- Opens and closes the two jaws of a beam clamp by moving two nuts equally in opposite directions.
- Datum: the middle of the clamp, along the spindle's axis.
- Both nuts are tapped M16 × 2, 26.75 mm long. The one on the handle side is left-hand, the other right-hand. Their centres travel from 31.6 to 94.6 mm either side of the datum.
- The handle's sleeve has a 12 mm bore, 28 mm deep, and must seat 108 mm from the datum. A 5 mm cross pin sits 14 mm beyond that seat.
- The nuts go on before the sleeve.
- Loads: 12.9 kN of compression at proof load; 32 Nm from a hard pull on the handle.
- Must not unwind under load. Greased, in damp shops.
- 4,000 a year.

Two opposite threads on one bar give the equal movement, and the nuts' thrusts cancel inside it. M16 × 2 has a lead angle of 2.5 degrees, so load cannot unwind it. The core takes 12.9 kN at 90 MPa.

I turn it from tempered 42CrMo4 between chuck and centre, with a centre hole in each end, and zinc plate it. The threads run from 15 to 108 mm either side of the middle. The innermost nut position reaches 18 mm, so the 30 mm plain middle costs no travel and gives both threads a run-out.

At 108 mm the bar steps down to 11.9 mm for 26 mm. The step seats the sleeve, and the end stays 2 mm clear of the bottom of its bore. The 5 mm pin hole makes this the weakest place in twist, roughly 170 MPa at 32 Nm. Chamfers of 1.5 mm start the nuts, and leave the sleeve a narrow seat.

CAD program (CadQuery, mm):

```python
"""Spindle."""

from math import radians, tan
import cadquery as cq

EDGE = 0.5
THREAD_EDGE = 1.5
SPINDLE_D = 16
THREAD_X = 108  # the sleeve seats on this shoulder, and stops the nuts' centres 94.6 from the middle
DRIVE_D = 11.9
DRIVE_L = 26
CENTRE_D = 3  # centre holes for the tailstock
PIN_D = 5
PIN_AT = 14

spindle = (
    cq.Workplane("XY")
    .circle(SPINDLE_D / 2)
    .extrude(THREAD_X, both=True)
    .edges("%CIRCLE and (<Z or >Z)")
    .chamfer(THREAD_EDGE)
)
drive = (
    cq.Workplane("XY", origin=(0, 0, THREAD_X))
    .circle(DRIVE_D / 2)
    .extrude(DRIVE_L)
    .faces(">Z")
    .edges()
    .chamfer(EDGE)
)
spindle = spindle.union(drive)

centre_depth = CENTRE_D / 2 / tan(radians(30))
for z, direction in ((-THREAD_X, 1), (THREAD_X + DRIVE_L, -1)):
    centre = cq.Solid.makeCone(
        CENTRE_D / 2, 0, centre_depth, cq.Vector(0, 0, z), cq.Vector(0, 0, direction)
    )
    spindle = spindle.cut(cq.Workplane(obj=centre))

pin = (
    cq.Workplane("YZ", origin=(0, 0, THREAD_X + PIN_AT))
    .circle(PIN_D / 2)
    .extrude(SPINDLE_D, both=True)
)

result = spindle.cut(pin)
```
